Where a motor coil turns round the end of its stator tooth, something must keep the wire off the steel and in its place. The tooth is 10.6 mm wide and free from 38.8 to 52 mm from the motor axis, with the next tooth 30 degrees on. Inside 38.8 mm it widens into a pole shoe, and between two shoes the winding needle passes through a slot mouth of 3 mm, measured square to the tooth, or 2.9 mm straight across. Heights count from the end of the stack: paper slot liners, 0.25 mm thick, stand out 2.5 mm on both sides of the tooth, the coil may rise to 8 mm, and a ring-shaped circuit board, 79 mm inside and 114.6 mm outside, has to rest at 9 mm. The rotor is threaded through the 74 mm bore at assembly. Needle winding pulls 1.12 mm wire tight over the part, which then lives in a hot, varnished winding at mains voltage. One goes on each end of twelve teeth, 240,000 a year.

The part is a small saddle between two flanges, moulded in flame-retardant PA6 with 30% glass, which stays stiff under the wire in the heat.

The saddle is 3 mm high, and from 2.3 mm up it is 11.2 mm wide, a lip over the liners' edges. Its long edges are rounded by 0.6 mm for the wire. A saddle only as wide as the tooth does not keep the wire off the paper: it is 10.6 mm wide and the tooth with its liners 11.1, so with a rounding of 1 mm the liners' edges stand 0.4 mm outside it and the tight wire bends over them. The lip stands 0.05 mm outside the paper on each side, so the wire turns on the plastic and runs straight past the paper; even if the two were flush, it would lie along the paper and not bend over its edge. The liners' designer is asked to let them stand out only 1.9 mm at each end, under that lip, for at 2.5 mm they would hold the saddle 0.2 mm off the steel. This leaves 0.4 mm at each end for a short stack or paper cut long. A higher saddle would spare the liners this change, but take room from the coil. The mould parts at the lip's underside, and the outer sides narrow from there both up and down. No flash may stand on that edge, where the wire passes. Underneath it is hollowed 1.7 mm deep, which leaves walls of about 1.3 mm, like the flanges, so that it cools evenly.

The inner flange is 8 mm high, as high as the coil, and starts 37.5 mm from the axis, just outside the bore, so the rotor passes. It is 17 mm wide with square ends, which keeps the slot mouth clear. At 17.8 mm, the width of the pole shoe's back, these ends reach 0.34 mm into the mouth from each side at the flange's inner face, which leaves the needle 2.2 mm of the 2.9. The outer flange is 9 mm high and carries the ring board 1 mm clear of the coil. It is 26 mm wide where the tooth pitch is 27.9, which keeps neighbours apart. One degree of draft lets it leave the mould.

CAD program (FreeCAD, mm):

```python
"""Tooth insulator. An end cap for one tooth, with z = 0 on the end of the stack. It carries the wire over the liners' edges, between two flanges."""

import math
import FreeCAD as App
import Part
from FreeCAD import Vector

TEETH = 12
TOOTH_W = 10.6
TOOTH_TIP = 38.8  # from the axis to the back of the pole shoe
TOOTH_ROOT = 52
SLOT_MOUTH = 3
INSULATOR_WALL = 1.3
INSULATOR_CAP = 3
INSULATOR_H = 9
COIL_END = INSULATOR_H - 1
LIP_Z = 2.3  # from here up the saddle reaches over the liners, which must stand out only 1.9 instead of 2.5
LIP_W = 11.2  # the tooth with its liners is 11.1


def slope(angle):
    return math.tan(math.radians(angle))


def panel(z, x0, x1, y0, y1, inset=0, radius=0):
    """A rectangle between limits."""
    x0, x1, y0, y1 = x0 + inset, x1 - inset, y0 + inset, y1 - inset
    if not radius:
        corners = [Vector(x0, y0, z), Vector(x1, y0, z), Vector(x1, y1, z), Vector(x0, y1, z)]
        return Part.makePolygon(corners + corners[:1])
    r = radius - inset
    centres = ((x1 - r, y1 - r), (x0 + r, y1 - r), (x0 + r, y0 + r), (x1 - r, y0 + r))
    arcs = [
        Part.makeCircle(r, Vector(x, y, z), Vector(0, 0, 1), 90 * i, 90 * (i + 1))
        for i, (x, y) in enumerate(centres)
    ]
    edges = []
    for i, arc in enumerate(arcs):
        following = arcs[(i + 1) % 4]
        start = arc.valueAt(arc.LastParameter)
        end = following.valueAt(following.FirstParameter)
        edges += [arc, Part.makeLine(start, end)]
    return Part.Wire(edges)


SLOT_ANGLE = 180 / TEETH  # from a tooth's middle to a slot's
FLANGE_HALF = (TOOTH_TIP - INSULATOR_WALL) * slope(SLOT_ANGLE) - SLOT_MOUTH / 2 - 0.05  # clear of the slot mouth at the flange's inner face

# the mould parts at the lip's underside; the outer sides narrow from there, up and down
t = INSULATOR_WALL
half_profile = [
    (TOOTH_W / 2 - LIP_Z * slope(1), 0),
    (TOOTH_W / 2, LIP_Z),
    (LIP_W / 2, LIP_Z),
    (LIP_W / 2 - (INSULATOR_CAP - LIP_Z) * slope(1), INSULATOR_CAP),
]
points = [Vector(TOOTH_TIP - 0.5, y, z) for y, z in half_profile]
points += [Vector(TOOTH_TIP - 0.5, -y, z) for y, z in reversed(half_profile)]
profile = Part.Face(Part.makePolygon(points + points[:1]))
saddle = profile.extrude(Vector(TOOTH_ROOT - TOOTH_TIP + 1, 0, 0))
top_edges = [
    e for e in saddle.Edges
    if e.CenterOfMass.z > INSULATOR_CAP - 0.01 and e.BoundBox.XLength > 1
]
saddle = saddle.makeFillet(0.6, top_edges)

flanges = []
for x, half, top in ((TOOTH_TIP - t, FLANGE_HALF, COIL_END), (TOOTH_ROOT, 13, INSULATOR_H)):
    sections = [
        panel(z, x, x + t, -half, half, abs(z - LIP_Z) * slope(1))
        for z in (0, LIP_Z, top)
    ]
    flanges.append(Part.makeLoft(sections, True, True))
insulator = saddle.multiFuse(flanges).removeSplitter()

depth = INSULATOR_CAP - t
limits = (TOOTH_TIP + 0.3, TOOTH_ROOT - 0.3, t - TOOTH_W / 2, TOOTH_W / 2 - t)
pocket = Part.makeLoft(
    [panel(0, *limits, 0, 0.5), panel(depth, *limits, depth * slope(2), 0.5)], True, True
)
insulator = insulator.cut(pocket)

result = insulator
Part.show(result)
```
